- A hoist lifts a wafer box by this piece: 170 N, under two edges. It must be static dissipative.
- Origin: box roof over the wafer axis; y rearward. The roof falls 1 degree to the rear.
- Hoist side (SEMI E47.1): 142 square, underside at z 22.8, top at 30.8. Edge notches 12 wide, 7 deep: front x -30, 0, 50; right y -30, 0; rear x -50, 0; left y 0. Central 90 degree cone, 45 across at z 27.3. Gripper room: just under the plate, beyond y ±58.
- Roof side: rails, 7 high and 3.75 over each edge, take two wedges from behind: |x| 43 to 97 at y -47, 37 to 103 at y 23; inner edge 2.5 to 4.6 high, outer 2.0 to 3.9. Stops at y -47.
- Lug at y 62, 12 wide, 3 high, front face leaning 10 degrees.
- Removable by hand; 100,000 a year.

Dissipative PC bleeds charge to the gripper and is stiff enough for the hoist. Injection moulding forms plate, cone, feet and catch in one shot; four slides shape the room between plate and feet.

The plate is 8 mm high at its rim but has a floor of at most 4.5 mm, which avoids a thick section. Two legs, up to 3.5 mm thick, and a cross wall carry the load down to the wedge feet, which bear under the rails over their length.

The feet can leave only rearward, so a tongue snaps ahead of the lug. It is 14 mm wide and 2.5 mm thick, and overlaps the lug by 2.5 mm. Riding over it strains the root by about 3 x 2.5 x 2.5 / (2 x 31²) = 1%, which PC takes briefly. A hand lifts the tongue's end to free the flange; a rib stops it after about 3 mm, before it is overbent.

The model, in FreeCAD:

```python
"""Robotic flange. Origin on the roof, over the wafers' axis."""

import FreeCAD as App
import Part
from FreeCAD import Vector
from math import cos, radians, tan

DRAFT, RIB_DRAFT = 1, 0.6
LEAN = tan(radians(DRAFT))
THIN, BLEND = 2, 1  # light walls; inside corners
MID_Z = 166
HALF_H = 140
RAIL_Y, INNER_X, OUTER_X = (-47, 23), (43, 37), (97, 103)
FOOT_T = 2.6
LUG_Y = 62
LUG_L = 8
LUG_H = 3
LUG_LEAN = tan(radians(10))
CATCH = 2.5  # deeper than the roof flexes under the hoist
TONGUE_Z, TONGUE_W, TONGUE_T = 3.75, 14, 2.5
HEIGHT, FLANGE, FLANGE_T, CORNER = 336.8, 142, 8, 13
FLANGE_FLOOR, FLANGE_RIM = 3.5, 2.5
FLANGE_Z = HEIGHT - FLANGE_T - MID_Z - HALF_H  # its underside over the roof
NOTCH_W, NOTCH_DEPTH = 12, 7
NOTCHES = {0: (0, -30, 50), 90: (0, -30), 180: (0, 50), 270: (0,)}  # front, right, rear and left edge
CONE_R, STEM_R, ISLAND = 22.5, 5.5, (66, 70, 5)
DIMPLE_X, DIMPLE_Y, DIMPLE_L, DIMPLE_W = 61, 32, 17, 13
GABLE_L, GABLE_W, GABLE_H = 19, 20, 4
LEG_X, LEG_Y, LEG_T = 51, 31, 3.5
NECK_Y = 58  # the hoist's gripper has the room beyond it
TONGUE_Y, TONGUE_GAP, TONGUE_LIFT = 30, 0.4, 3
ORIGIN, X_DIR, Z_DIR = Vector(0, 0, 0), Vector(1, 0, 0), Vector(0, 0, 1)
SLOPE = App.Placement(ORIGIN, App.Rotation(X_DIR, -DRAFT)).toMatrix()  # roof and floor close in toward the back


def outline(points):
    """A closed wire through the points."""
    return Part.makePolygon(points + points[:1])


def flat_sided(near, far):
    """A solid between two polygons with the same number of corners."""
    sides = [[near[i - 1], near[i], far[i], far[i - 1]] for i in range(len(near))]
    return Part.Solid(Part.Shell([Part.Face(outline(points)) for points in [near, far] + sides]))


def inset(points, distance):
    """Moves the sides of a counterclockwise polygon inward."""
    moved = []
    for i, point in enumerate(points):
        before = (point - points[i - 1]).normalize()
        after = (points[(i + 1) % len(points)] - point).normalize()
        moved.append(point + Z_DIR.cross(before + after) * (distance / (1 + before.dot(after))))
    return moved


def drafted(points, z, amount, angle=DRAFT):
    """Extrudes a polygon with draft: at a positive angle it narrows as it leaves its plane."""
    far = inset(points, abs(amount) * tan(radians(angle)))
    return flat_sided([p + Vector(0, 0, z) for p in points], [p + Vector(0, 0, z + amount) for p in far])


def patch(x0, x1, y0, y1, z=0):
    """A rectangle given by its sides."""
    return [Vector(x0, y0, z), Vector(x1, y0, z), Vector(x1, y1, z), Vector(x0, y1, z)]


def symmetric(half):
    """A polygon given by its right half."""
    return [Vector(x, y, 0) for x, y in half] + [Vector(-x, y, 0) for x, y in reversed(half)]


def notched(z, amount, wall=0):
    """The flange's notched square, drawn in by a wall and extruded with draft."""
    side, corner = FLANGE / 2, FLANGE / 2 - CORNER
    square = symmetric([(corner, -side), (side, -corner), (side, corner), (corner, side)])
    # The notch runs on past the flange's edge
    notch = symmetric([(NOTCH_W - 0.5, -NOTCH_DEPTH), (0.5, NOTCH_DEPTH)])
    notch = drafted(inset(notch, -wall), z, amount, -DRAFT)
    notches = [
        notch.translated(Vector(x, -side, 0)).rotated(ORIGIN, Z_DIR, turn)
        for turn, places in NOTCHES.items()
        for x in places
    ]
    return drafted(inset(square, wall), z, amount).cut(notches)


def island(z):
    """A rounded recess, 1 deep, with draft."""
    width, length, r = ISLAND
    x, y = width / 2 - r, length / 2 - r
    parts = [
        flat_sided(patch(-x, x, -y - r, y + r, z), patch(-x, x, -y - r + LEAN, y + r - LEAN, z - 1)),
        flat_sided(patch(-x - r, x + r, -y, y, z), patch(-x - r + LEAN, x + r - LEAN, -y, y, z - 1)),
    ]
    corner = Part.makeCone(r - LEAN, r, 1, ORIGIN, Z_DIR, 90)
    for turn, cx, cy in ((0, x, y), (90, -x, y), (180, -x, -y), (270, x, -y)):
        parts.append(corner.rotated(ORIGIN, Z_DIR, turn).translated(Vector(cx, cy, z - 1)))
    return parts[0].multiFuse(parts[1:]).removeSplitter()


def feet():
    """The two wedges that slide under a mount's rails from behind, up to its stops."""
    front, rear = RAIL_Y
    base = [Vector(INNER_X[0], front, 0), Vector(OUTER_X[0], front, 0), Vector(OUTER_X[1], rear, 0), Vector(INNER_X[1], rear, 0)]
    rise = radians(DRAFT + RIB_DRAFT)
    fall = tan(radians(RIB_DRAFT)) / cos(rise)
    upper = [Vector(p.x, p.y, FOOT_T + (p.y - front) * tan(rise) - (p.x - INNER_X[1]) * fall) for p in base]
    foot = flat_sided(base, upper)
    return foot.fuse(foot.mirror(ORIGIN, X_DIR))


def tongue(root, end, gap):
    """A spring catch that lies level over a mount. Its barb climbs the lug and drops in a gap ahead of it."""
    face = [(LUG_Y - gap + z * LUG_LEAN, z) for z in (LUG_H - CATCH, TONGUE_Z)]
    profile = [
        (root, TONGUE_Z),
        (LUG_Y - LUG_L, TONGUE_Z),
        (LUG_Y - 2, LUG_H - CATCH),
        *face,
        (end, TONGUE_Z),
        (end, TONGUE_Z + TONGUE_T),
        (root, TONGUE_Z + TONGUE_T),
    ]
    wire = outline([Vector(-TONGUE_W / 2, y, z) for y, z in profile])
    return Part.Face(wire).extrude(Vector(TONGUE_W, 0, 0))


def gable_groove():
    """The V groove that runs in under the flange's front notch."""
    profile = symmetric([(GABLE_H + 1.5, FLANGE_Z - 1), (0.5, FLANGE_Z + GABLE_H)])
    end = GABLE_L - FLANGE / 2 - 1
    return flat_sided(
        [Vector(p.x, -FLANGE / 2, p.y) for p in profile],
        [Vector(p.x, end - (p.y - FLANGE_Z) * tan(radians(30)), p.y) for p in profile],
    )


def turned(profile):
    """Revolves a profile, given by radius and height, about the flange's axis."""
    return Part.Face(outline([Vector(r, 0, z) for r, z in profile])).revolve(ORIGIN, Z_DIR, 360)


top, floor, clear = FLANGE_Z + FLANGE_T, FLANGE_Z + FLANGE_FLOOR, LUG_H + 0.5

# Notched plate with a raised rim
p = notched(FLANGE_Z, FLANGE_T)
pocket = notched(top, floor - top, FLANGE_RIM)
pocket = pocket.makeFillet(BLEND, [e for e in pocket.Edges if e.BoundBox.ZMax < floor + 0.01])
p = p.cut(pocket)
p = p.cut(island(floor))

# The underside rises to all four sides, for the mould's slides
rise = tan(radians(RIB_DRAFT))
low = FLANGE_Z - LEG_X * rise
for side in (1, -1):
    wedge = outline([
        Vector(0, -FLANGE, low),
        Vector(side * FLANGE, -FLANGE, low),
        Vector(side * FLANGE, -FLANGE, low + FLANGE * rise),
    ])
    p = p.cut(Part.Face(wedge).extrude(Vector(0, 2 * FLANGE, 0)))
keel = outline([
    Vector(1 - LEG_X, NOTCH_DEPTH - FLANGE / 2 + 1, FLANGE_Z),
    Vector(1 - LEG_X, LEG_Y - 1, FLANGE_Z - 1),
    Vector(1 - LEG_X, FLANGE / 2 - NOTCH_DEPTH - 1, FLANGE_Z),
])
p = p.fuse(Part.Face(keel).extrude(Vector(2 * (LEG_X - 1), 0, 0))).removeSplitter()

# Two hollow dimples beside the rim
for z, wall in ((floor, 0), (FLANGE_Z, FLANGE_RIM)):
    dx, dy = DIMPLE_L / 2 - wall, DIMPLE_W / 2 - wall
    dimples = [
        drafted(patch(x - dx, x + dx, DIMPLE_Y - dy, DIMPLE_Y + dy), z, 4, 30)
        for x in (DIMPLE_X, -DIMPLE_X)
    ]
    p = p.cut(dimples) if wall else p.multiFuse(dimples).removeSplitter()

# A gable over the groove behind the front notch
sections = [
    outline(patch(-width / 2, width / 2, NOTCH_DEPTH + 1 - FLANGE / 2, length - FLANGE / 2, z))
    for z, width, length in ((floor, GABLE_W, GABLE_L), (floor + GABLE_H, THIN, GABLE_L - GABLE_H))
]
p = p.fuse(Part.makeLoft(sections, True, True)).removeSplitter()
p = p.cut(gable_groove())

# Centre cone with its stem
mouth, bore = floor + 1, STEM_R - FLANGE_RIM
neck = mouth - CONE_R + bore
p = p.fuse(turned([
    (0, clear), (STEM_R - 0.2, clear), (STEM_R, neck - 1), (CONE_R + 1.5, mouth - 2), (CONE_R + 1, mouth), (0, mouth),
])).removeSplitter()
p = p.cut(turned([
    (0, clear + FLANGE_RIM), (bore - 0.2, clear + FLANGE_RIM), (bore, neck), (CONE_R, mouth), (0, mouth),
]))

# Legs, cross wall and feet
legs = symmetric([
    (LEG_X - LEG_T + 0.6 * LEG_T / (2 * LEG_Y), LEG_Y - LEG_T),
    (LEG_X - LEG_T + 0.6, -LEG_Y),
    (LEG_X, -LEG_Y),
    (LEG_X, LEG_Y),
])
p = p.fuse(drafted(legs, FLANGE_Z, LUG_H - FLANGE_Z, RIB_DRAFT)).removeSplitter()
p = p.fuse(feet().transformed(SLOPE)).removeSplitter()

# Catch: a tongue that is lifted by its end, up to a rib, to free the flange
p = p.fuse(tongue(TONGUE_Y, FLANGE / 2 - 1, TONGUE_GAP).transformed(SLOPE)).removeSplitter()
rib = patch(-THIN / 2, THIN / 2, TONGUE_Z + TONGUE_T + TONGUE_LIFT - NECK_Y * LEAN, FLANGE_Z + 1)
rib = drafted(rib, 0, NECK_Y - TONGUE_Y, -RIB_DRAFT)
p = p.fuse(rib.rotated(ORIGIN, X_DIR, 90).translated(Vector(0, NECK_Y, 0))).removeSplitter()

result = p
Part.show(result)
```
